- Keeps the needles inside a small planet wheel and separates the wheel from its carrier. Datum: the wheel's end.
- The wheel is 9.0 mm long over two end bosses, each 18 mm across and 1.5 mm long; beyond them the teeth start, 26.6 mm over the tips.
- The bore is full of needle cage right up to the ends: 9 mm nominal width, between 12 and 15 mm diameter.
- A fixed 11.99 mm pin runs through the middle.
- Steel cheeks 10 mm apart; leave about 0.2 mm of end play.
- 1,600 rpm against the cheek, negligible thrust, greased for life.
- Two per wheel, 12,000 a year.

There is almost no axial room: (10 − 9.0 − 0.2) / 2 = 0.4 mm at each end. A flat disc that thin has no edge to hold it, and a recess would cut into the cage's space. So the washer is a cup that grips the outside of the boss.

The floor is 0.4 mm. The rim reaches 1.3 mm along the boss with a 17.97 mm bore, a press of 0.03, and stops 0.2 mm short of the teeth. At 20 mm outside, the rim is 1 mm thick.

A 12.4 mm hole clears the pin by 0.2 mm all round and still covers the needles' ends. Phosphor bronze runs well on steel in grease. The cup is turned from tube, faced on its running side and tumbled.

CAD program (CadQuery, mm):

```python
"""First thrust washer. z = 0 is the face that runs on the carrier's cheek."""

import cadquery as cq

EDGE = 0.2  # chamfer on the cup's two outer edges and at its mouth
PRESS = 0.03
WASHER_BORE = 12.4
CUP_D = 20
CUP_L = 1.7
CUP_FLOOR = 0.4
BOSS_D = 18


cup = (
    cq.Workplane("XY")
    .circle(CUP_D / 2)
    .extrude(CUP_L)
    .faces(">Z")
    .workplane()
    .hole(BOSS_D - PRESS, CUP_L - CUP_FLOOR)
    .faces("<Z or >Z")
    .edges()
    .chamfer(EDGE)
    .faces(">Z")
    .workplane()
    .hole(WASHER_BORE)
)

result = cup
```
